A dome sensor hangs from a stem and has to be turned by hand to aim it, then locked. Your part is the holder for that stem.

It goes under a 58 mm square spacer block, whose lower face is the datum. The block has four 5.5 mm holes, 21 mm to each side of the axis both ways, for screws put in from below. The stem is 25.96 mm in diameter and has a groove 7 mm wide and 1.5 mm deep, its middle 15 mm below the stem's top end. A lead runs up through the stem, and its plug needs a 12 mm hole.

Expect a knock of 200 N from the side, 139 mm below the datum. The sensor itself is 90 mm across and in plain sight. We build 300 a year.

Everything here is round about one axis, so I turn it from aluminium 6061-T6.

The stem sits 30 mm deep in a 26 mm bore, which steadies it against a knock. Above the bore a 12 mm floor stops the stem, and a 12 mm hole through it passes the plug.

An M6 thread for a set screw enters from the side, 27 mm below the top face. That is 12 mm of floor plus 15, so the screw meets the groove. Slackened by up to one turn, it lets the sensor turn but not drop. The thread's pitch is 1 mm and the groove is 1.5 mm deep, so after a turn and a half the sensor falls: hold it while you aim it. The wall there is 11 mm thick, for a good length of thread.

The flange is 90 mm across, to match the sensor and cover the block's corners. It is 7 mm thick with four 5.5 mm holes. The body below is 48 mm in diameter, which just leaves room for the screw heads.

The part in FreeCAD (millimetres):

```python
"""Dome socket."""

import FreeCAD as App
import Part
from FreeCAD import Vector

X, Y, Z = Vector(1, 0, 0), Vector(0, 1, 0), Vector(0, 0, 1)
SIDES = (-1, 1)  # the two sides of the axis
CLEAR = {3: 3.4, 4: 4.5, 5: 5.5, 6: 6.6, 8: 9, 10: 11, 12: 13.5}
LEAD = 0.5  # lead-in chamfer
BOX_Z = 1798
DOME_BLOCK = (58, 23)
DOME_SCREW = 21
SOCKET_H = 42
STEM_D = 26
SOCKET_TOP, SOCKET_FLANGE, SOCKET_D, SOCKET_FLOOR = BOX_Z - DOME_BLOCK[1], 7, 48, 12
SET_SCREW_Z = 1748


def dome_screws():
    return [(i * DOME_SCREW, j * DOME_SCREW) for i in SIDES for j in SIDES]


profile = [
    (6, 0),
    (6, -SOCKET_FLOOR),
    (STEM_D / 2, -SOCKET_FLOOR),
    (STEM_D / 2, -SOCKET_H + LEAD),
    (STEM_D / 2 + LEAD, -SOCKET_H),
    (SOCKET_D / 2 - 1, -SOCKET_H),
    (SOCKET_D / 2, -SOCKET_H + 1),
    (SOCKET_D / 2, -SOCKET_FLANGE),
    (45 - 1, -SOCKET_FLANGE),
    (45, -SOCKET_FLANGE + 1),
    (45, -LEAD),
    (45 - LEAD, 0),
]
wire = Part.makePolygon([Vector(r, 0, z) for r, z in profile + profile[:1]])
socket = Part.Face(wire).revolve(Vector(0, 0, 0), Z, 360)

holes = [Part.makeCylinder(CLEAR[5] / 2, SOCKET_FLANGE, Vector(x, y, 0), -Z) for x, y in dome_screws()]
# the set screw hole starts 1 mm outside the socket and ends on its axis
holes.append(Part.makeCylinder(6 / 2, SOCKET_D / 2 + 1, Vector(0, SOCKET_D / 2 + 1, SET_SCREW_Z - SOCKET_TOP), -Y))
socket = socket.cut(holes)

result = socket
Part.show(result)
```
